Beside the work area of a dispensing robot stands a cup into which the needle is purged. Please design what holds the cup. The operator must be able to lift the cup out with one hand, and to move cup and holder together when cleaning.

Heights are from the steel deck, and the cup's axis is the centre.
- Two bar magnets, 56 long, 8 wide and 5 mm high, lie on the deck parallel to each other, 30 mm either side of the axis. The holder stands on their upper faces and moves with them.
- The cup is a smooth cone: 38 mm outside at its foot, 52 mm at its mouth, 55 mm high. Its foot must hang 5 mm above the deck.

Full of adhesive it weighs about 0.15 kg. Drips and solvent wipes are normal. 300 a year.

I let the cup's own taper hold it. At 30 mm above the deck, 25 mm up the cup, the cone is 38 + 14 x 25 / 55 = 44.4 mm across. A 44.4 mm hole in a plate with its top at 30 mm therefore catches the cup with its foot 5 mm up. There is nothing to unclip.

The plate is the top of a bridge folded from one strip of 1.5 mm steel, 61 mm wide and 75 mm over the legs. Each leg turns in at the bottom with a foot 12 mm wide, which covers the 8 mm magnet and is glued to it. The 61 mm width covers its 56 mm length and leaves 8.3 mm of plate beside the hole. Between the feet there are 51 mm, ample for the cup's 38 mm foot.

Laser and press brake make it without special tooling. Powder coat protects the steel from wiping. The hole is best kept free of it, as 0.07 mm of coat there would lift the cup by 0.14 x 55 / 14 = 0.55 mm.

CAD program (build123d, mm):

```python
"""Cup stand. The cup hangs in its hole; two magnets hold it to the steel deck."""

from build123d import *

SHEET = 1.5
STAND = (61, 75, 30)
MAGNET = (56, 8, 5)
CUP_FOOT_R = 19
CUP_MOUTH_R = 26
CUP_HIGH = 55
WORLD = Location()
UP = (0, 0, 1)
RIGHT = (1, 0, 0)
AFT = (0, 1, 0)
CUT = Mode.SUBTRACT


def both(half):
    return (-half, half)


def outline(points):
    """A sketch through corners (a, b) or (a, b, radius)."""
    with BuildSketch() as sketch:
        with BuildLine():
            Polyline([p[:2] for p in points], close=True)
        make_face()
        for radius in {p[2] for p in points if len(p) > 2 and p[2]}:
            corners = [Vector(p[:2]) for p in points if p[2:] == (radius,)]
            fillet([v for v in sketch.vertices() if any((Vector(v) - c).length < 1e-6 for c in corners)], radius)
    return sketch.sketch


def prism(axis, shape, span, mode=Mode.ADD, frame=WORLD):
    """Extrudes a sketch or a list of corners along X (drawn in y, z), Y (in x, z) or Z (in x, y)."""
    way = Vector({"X": RIGHT, "Y": AFT, "Z": UP}[axis])
    start = frame * Pos(way * min(span))
    sketch = start * {"X": Plane.YZ, "Y": Plane.XZ, "Z": Plane.XY}[axis].location * (outline(shape) if isinstance(shape, list) else shape)
    extrude(sketch, abs(span[1] - span[0]), dir=(start * Pos(way)).position - start.position, mode=mode)


def rods(places, d, span, mode=Mode.ADD):
    """A cylinder along the z of each place."""
    with Locations(*places):
        with Locations((0, 0, min(span))):
            Cylinder(d / 2, abs(span[1] - span[0]), align=(Align.CENTER, Align.CENTER, Align.MIN), mode=mode)


def bores(places, d, span):
    rods(places, d, span, CUT)


def folded(axis, line, span, thick=SHEET, radius=None):
    """Folded sheet: one skin runs along the line, the metal lies on its left, and each corner is a bend."""
    radius, points = radius or thick, [Vector(p) for p in line]
    ways = [(b - a).normalized() for a, b in zip(points, points[1:])]
    skin, other = [], []
    for point, before, after in zip(points, ways[:1] + ways, ways + ways[-1:]):
        mitre = (before + after) * (thick / (1 + before.dot(after)))
        turn = round(before.cross(after).Z, 6)
        near, far = (radius + thick, radius) if turn > 0 else (radius, radius + thick) if turn else (0, 0)
        skin.append((point.X, point.Y, near))
        other.append((point.X - mitre.Y, point.Y + mitre.X, far))
    prism(axis, skin + other[::-1], span)


def cup_radius(z):
    return CUP_FOOT_R + (CUP_MOUTH_R - CUP_FOOT_R) * z / CUP_HIGH


half, low, top = STAND[1] / 2, MAGNET[2], STAND[2]
with BuildPart() as stand:
    folded("X", [(half - 12, low), (half, low), (half, top), (-half, top), (-half, low), (12 - half, low)], both(STAND[0] / 2))
    bores([WORLD], 2 * cup_radius(top - low), (top - SHEET, top))

result = stand.part
```
